At the tail of a low vehicle a bare welded cross member shows between two side skirts, whose inner faces are 480 apart and may each be 2 mm out after welding. A cover is wanted over the frame's end, just under the deck, whose underside is 229 above the floor; the skirts' lower edges are at 185. Two posts offer flat faces with M6 threads at 222.5 either side of the middle, 194 and 218 up. It carries no load beyond a knock in handling, must be easy to replace when bent, and 60 are made a year.

A plain strip does this. It is 2 mm S235, laser-cut without a fold, because the posts behind it already hold it flat at both ends.

It is 476 long. That leaves 2 mm to each skirt, just what the welding may take up, so the strip never has to be filed to fit. Its height of 44 runs from the skirts' lower edge to the deck's underside, which makes one continuous line round the body.

Four level slots, 7 high and 11 long, take the M6 screws. The posts stand against the skirts, so their threads may also be 2 mm out sideways after welding. Round 7 mm holes would leave half a millimetre around each screw and could miss the threads by 1.5 mm; the slots leave 2.5 mm to either side, and the screw heads still span their height. Two screws at each end hold the strip, and a bent one comes off with these four.

CAD program (FreeCAD, mm):

```python
"""Rear panel, drawn flat: x from the vehicle's middle to its left, y up from the floor, z forward from the outer face."""

import FreeCAD as App
import Part
from FreeCAD import Vector

SHEET = 2
COARSE = {6: 7, 8: 10}  # clearance holes, coarse series of ISO 273, for screws that go into a weldment
SIDES = (1, -1)  # left, right
DECK_W, DECK_L, DECK_T, DECK_Z = 490, 900, 6, 235
OVERHANG = 3
FRAME_Z = DECK_Z - DECK_T
BODY_X, BODY_L = DECK_W / 2 - OVERHANG, DECK_L - 2 * OVERHANG
FRAME_X, FRAME_END = BODY_X - SHEET, BODY_L - SHEET
SKIRT_Z = 185
HOOD_SCREW_Z = (194, 218)
HOOD_PLAY = 2
SCREW_SLOT = COARSE[6] + 2 * HOOD_PLAY  # the posts' threads may be as far out sideways as the skirts
POST_L = 25
POST_W = 20
POST_OFFSET = 5
REAR_POST = (FRAME_X - POST_L / 2, FRAME_END - POST_W / 2)


def slot(x, y, length, width):
    """A slot along x through the sheet, centred on x, y, with its overall length."""
    r = width / 2
    c = length / 2 - r
    a, b = Vector(x - c, y - r, 0), Vector(x + c, y - r, 0)
    d, e = Vector(x + c, y + r, 0), Vector(x - c, y + r, 0)
    outline = Part.Wire([
        Part.LineSegment(a, b).toShape(),
        Part.Arc(b, Vector(x + c + r, y, 0), d).toShape(),
        Part.LineSegment(d, e).toShape(),
        Part.Arc(e, Vector(x - c - r, y, 0), a).toShape(),
    ])
    return Part.Face(outline).extrude(Vector(0, 0, SHEET))


panel = Part.makeBox(2 * (FRAME_X - HOOD_PLAY), FRAME_Z - SKIRT_Z, SHEET, Vector(HOOD_PLAY - FRAME_X, SKIRT_Z, 0))
for side in SIDES:
    for z in HOOD_SCREW_Z:
        panel = panel.cut(slot(side * (REAR_POST[0] - POST_OFFSET), z, SCREW_SLOT, COARSE[6]))

result = panel
Part.show(result)
```
